At each end of a four-pole induction rotor, a ring joins the 28 copper bars into a cage and carries their current from one pole to the next, at up to 26,000 rpm; two go into every spindle, so 600 are needed a year. It lies against the end of a 75.2 mm core, round a steel sleeve of 52.06 mm that centres it, and the bars, 4.5 mm thick with 15.9 mm² of section, meet it on a 68.6 mm circle. The fixed winding round it leaves a 78 mm opening.

The bars are brazed in, for a joint that conducts well, and the ring must still hold together afterwards. Its weakest section runs through a bar hole, where 6.85 mm of the 11.45 mm width remains. There the average stress at top speed is 8,900 × 2,723² × (0.0375³ − 0.026³) / (3 × 0.00685) = 113 MPa. Pure copper softened by brazing would yield, so the ring is turned from CuCr1Zr, which keeps more strength when heated and conducts nearly as well. Its strength after brazing is still to be tested on a sample.

With 28 bars and four poles, the ring carries about 2.25 times a bar's current. At 8 mm thick it has at least 6.85 × 8 = 55 mm², 3.4 times a bar's section, so it does not become the hot spot.

The 28 holes are 4.6 mm and go right through, leaving a 0.05 mm braze gap round each bar. The outside is 75 mm, just below the core, so the ring never reaches into the air gap. The 52.1 mm bore is finished after brazing, in line with the core, and slides closely over the sleeve.

The model, in build123d:

```python
"""End ring."""

from collections import namedtuple
from math import cos, radians, sin
from build123d import *

STATOR_BORE = 76
ROTOR_BORE = 52
BARS = 28
BAR_HOLE = 4.6
BAR_R = 34.3
END_RING_L = 8
Holes = namedtuple("Holes", "along places d depth counterbore tap pitch tap_depth ream", defaults=[None, 0, 0, 0, False])
FORE = (0, 0, -1)


def polar(r, angle, z=0):
    return r * cos(radians(angle)), r * sin(radians(angle)), z


def circle(r, count, z, start=0):
    return [polar(r, start + 360 * k / count, z) for k in range(count)]


def drill(features):
    for holes in features:
        with Locations(*[Plane(place, z_dir=-Vector(holes.along)) for place in holes.places]):
            Cylinder(holes.d / 2, holes.depth, align=BELOW, mode=Mode.SUBTRACT)
            for d, depth in filter(None, [holes.tap and (holes.tap, holes.tap_depth), holes.counterbore]):
                Cylinder(d / 2, depth, align=BELOW, mode=Mode.SUBTRACT)


ABOVE, BELOW = (Align.CENTER, Align.CENTER, Align.MIN), (Align.CENTER, Align.CENTER, Align.MAX)


def make_ring(od, bore, length, edge=0.3):
    with BuildPart() as ring:
        Cylinder(od / 2, length, align=ABOVE)
        Hole(bore / 2)
        if edge:
            chamfer(ring.edges().filter_by(GeomType.CIRCLE), edge)
    return ring.part


END_RING_BORE = ROTOR_BORE + 0.1
END_RING_HOLES = [Holes(FORE, circle(BAR_R, BARS, END_RING_L), BAR_HOLE, END_RING_L + 0.5)]

with BuildPart() as ring:
    add(make_ring(STATOR_BORE - 1, END_RING_BORE, END_RING_L))
    drill(END_RING_HOLES)

result = ring.part
```
